Two of these, tied by a rod, hold the rear film roller of a tray wrapper against a front roller that moves 2.6 mm forward at each cut. Positions are (y back, z up), mm, in the closed state.
- Pivot: 6.9 mm spindle at (321, 190).
- Roller axle, 6 mm with an M3 end screw: (297.7, 230.1).
- Tie rod, 10 mm with an M3 end screw: (312, 240).
- Weight alone closes the nip. Film pulled rearward, up to 20 N over both arms, may open it only about 4 mm while the lid is shut. The lid's front lip is then at y = 338, z = 202 to 220.
- With the lid open, the arm tips back 40° for threading and must rest there. A 10 mm hexagon at (267, 161) is available as a stop.
- A rocking cover occupies the space in front of y = 286 above z = 192.
- Both sides of the machine use the same part: 4,000 a year.
- Damp, wiped clean.

Every function lies in one plane, so the arm is a flat laser-cut profile in 1 mm stainless 430, tumbled to take off the burr. Being flat, it fits either side.

The roller hangs 23 mm in front of the pivot, so weight closes the nip. Tipped back 40°, the roller and rod lie behind the pivot and the frame stays open.

Two projections set the limits. A round-ended spur, 8 mm high, stops 2 mm short of the lid's lip and meets it after 4.6°, when the nip is 3.6 mm open. A tail 66 mm long points down from the pivot, and its edge meets the hexagon at 40°. Its contact face is offset 5.1 mm to suit the hexagon's flats.

Film pulls 10 N at the roller, 18 mm above the spur's contact, which gives 180 N·mm. The arm is about 20 mm wide there, so the stress is 180 / 67 = 3 MPa. The holes are 7.2 mm for the spindle and 3.4 mm for the M3 screws.

The model, in OpenSCAD:

```openscad
/*
Swing arm. Carries the drawing roller and the cross rod; their weight closes the nip. Its spur meets the shut lid when film is drawn back over a tray.
With the lid up it tips back past centre and stays open, its tail on a stop.
*/

$fn = 96;

HEIGHT = 250;
T = 0.8;  // folded sheet
SIDE_T = 1;  // flat panels and arms
BULKHEAD_SCREW = [267, 161];
CLEAR_M3 = 3.4;
PIVOT_HEX = 10;
PIVOT_HOLE = 7.2;
EXIT_D = 18;
TENSION_ROLLER = [280, 227];
NIP_SLOPE = 10;
DRAWING_ROLLER = TENSION_ROLLER + EXIT_D * [cos(NIP_SLOPE), sin(NIP_SLOPE)];
ARM_PIVOT = [321, 190];
ROD = [312, 240];
ARM_TRAVEL = 40;
// on each swing arm; the gap is to the shut lid's lip
SPUR_L = 20;
SPUR_W = 8;
SPUR_GAP = 2;
LID_FRONT = 338;
LID_TOP = 220;

stop_angle = ARM_TRAVEL + atan2(BULKHEAD_SCREW[1] - ARM_PIVOT[1], BULKHEAD_SCREW[0] - ARM_PIVOT[0]);
r = PIVOT_HEX / 2 + 0.1;

corners = [[316, 180], [330, 183], [318, 246], [296, HEIGHT + 0.5], [303, 241], [290, 234], [293, 222], [302, 218]];
radii = [5, 6, 5, 1, 2, 4, 4, 6];

function unit(v) = v / norm(v);

// Arc that rounds corner p, between its neighbours a and b
function corner_arc(a, p, b, radius) =
    let (
        u = unit(a - p),
        v = unit(b - p),
        half = acos(u * v) / 2,
        centre = p + unit(u + v) * radius / sin(half),
        from = p + u * radius / tan(half) - centre,
        start = atan2(from[1], from[0]),
        sweep = sign(cross(-u, v)) * (180 - 2 * half),
        steps = ceil($fn * abs(sweep) / 360)
    )
    [for (i = [0 : steps])
        let (angle = start + sweep * i / steps)
        centre + radius * [cos(angle), sin(angle)]];

module arm() {
    n = len(corners);
    polygon([
        for (i = [0 : n - 1])
            each corner_arc(corners[(i + n - 1) % n], corners[i], corners[(i + 1) % n], radii[i])
    ]);
}

module tail() {
    translate(ARM_PIVOT)
        rotate(stop_angle)
            polygon([[0, -7], [45, r], [66, r], [66, r + 7], [45, r + 10], [0, 9]]);
}

module spur() {
    translate([LID_FRONT - SPUR_GAP - SPUR_L / 2, LID_TOP - T - SPUR_W / 2])
        hull()
            for (side = [-1, 1])
                translate([side * (SPUR_L - SPUR_W) / 2, 0])
                    circle(d = SPUR_W);
}

module hole(point, d) {
    translate(point)
        circle(d = d);
}

// Profile drawn in Y and Z, thickness along X
rotate([90, 0, 90])
    linear_extrude(height = SIDE_T, center = true)
        difference() {
            union() {
                arm();
                tail();
                spur();
            }
            hole(ARM_PIVOT, PIVOT_HOLE);
            hole(DRAWING_ROLLER, CLEAR_M3);
            hole(ROD, CLEAR_M3);
        }
```
